The cabinet, batteries and radiator of our generator set stand on one side rail, and this part is that rail's top, 200 mm above the floor. Measure x from the alternator end and y outward from the centre line.

Below it, a 6 mm web stands at y = 519 to 525, up to 195 mm height. Cross members reach the web with their tops at 170 mm. End plates leave x = 5 to 2,695 mm free. The skid ends at y = 625.

Bolts from above or below:
- cabinet posts, feet from y = 490 to 612: M8 at x = 69, 95, 639, 665 and y = 545, 585
- battery tray: M8 at x = 964, 1,560 and y = 505, 578, screwed in from above alone
- radiator: M12 at x = 2,420, 2,620 and y = 580

Lifting bends the rail with 7.6 kN m; its bottom flange is centred 3 mm above the floor. Yearly need: 300.

Three units bolt down here, and the same strip is the rail's upper flange. I cut it from 5 mm S235 by laser and fold both edges down into a shallow channel.

It is 140 mm wide, from y = 485 to 625, because the post feet alone are 122 mm deep. The outer edge overhangs the web by 100 mm, so the 25 mm lips stiffen it. They end at 175 mm height, 5 mm above the cross members.

The flange centres are 194.5 mm apart, so lifting puts 7,600 / 0.1945 = 39 kN into the cap. Beside a pair of tray holes, 119 x 5 mm remains, which gives 66 MPa even without help from web or lips.

Post holes are 9 mm and radiator holes 13.5 mm. The four tray holes are 10.5 mm pilots for M8 weld nuts, as the inner ones lie in a gap of only 29 mm between web and lip. Those two also start just 3 mm from the bend, where folding would pull a laser-cut hole out of round, so I leave them out of the blank and drill them after folding, before the nuts are welded on.

CAD program (CadQuery, mm):

```python
"""Rail cap."""

import cadquery as cq

BEND_R = {0.3: 0.3, 1: 1.5, 1.5: 2, 2: 2.5, 3: 4, 4: 5, 5: 6.5, 6: 8, 10: 15}  # inside radius by sheet thickness
CLEAR = {3: 3.4, 4: 4.5, 5: 5.5, 6: 6.6, 8: 9, 10: 11, 12: 13.5, 16: 17.5}
WELD_NUT = (10.5, 14, 6.5)  # pilot, flats, high
SKID_L = 2700
SKID_W = 1250
CAP_T, CAP_W, CAP_LIP = 5, 140, 25
CAP_Y = (SKID_W - CAP_W) / 2
END_T = 5
SIDE_X = 2350
SIDE_W = 340
SIDE_FOOT_X, SIDE_FOOT_Y = (-100, 100), 580
CABINET_X = 367
CABINET_W = 510
POST_FOOT_BOLTS = [(x, y) for x in (17, 43) for y in (-585, -545)]
TRAY_FOOT_X, TRAY_FOOT_Y = (964, 1560), (-578, -505)


def rounded_bar(width, top, r):
    """A bar along x from the lip's lower edge up to top, its two upper long edges rounded."""
    return (
        cq.Workplane("XY")
        .box(SKID_L - 2 * END_T, width, CAP_LIP + top, centered=(True, True, False))
        .translate((0, 0, -CAP_LIP))
        .edges("|X and >Z")
        .fillet(r)
    )


def post_foot_spots():
    return [(CABINET_X + s * (CABINET_W / 2 + x), y) for s in (-1, 1) for x, y in POST_FOOT_BOLTS]


def make_rail_cap():
    """Top of the cabinet-side rail, from the middle of its top face; y points inward here, toward the skid's centre line."""

    def local(spots):
        return [(x - SKID_L / 2, y + CAP_Y) for x, y in spots]

    return (
        rounded_bar(CAP_W, 0, BEND_R[CAP_T] + CAP_T)
        .cut(rounded_bar(CAP_W - 2 * CAP_T, -CAP_T, BEND_R[CAP_T]))
        .pushPoints(local(post_foot_spots()))
        .hole(CLEAR[8])
        .pushPoints(local((SIDE_X + SIDE_W / 2 + x, -SIDE_FOOT_Y) for x in SIDE_FOOT_X))
        .hole(CLEAR[12])
        .pushPoints(local((x, y) for x in TRAY_FOOT_X for y in TRAY_FOOT_Y))
        .hole(WELD_NUT[0])
    )


result = make_rail_cap()
```
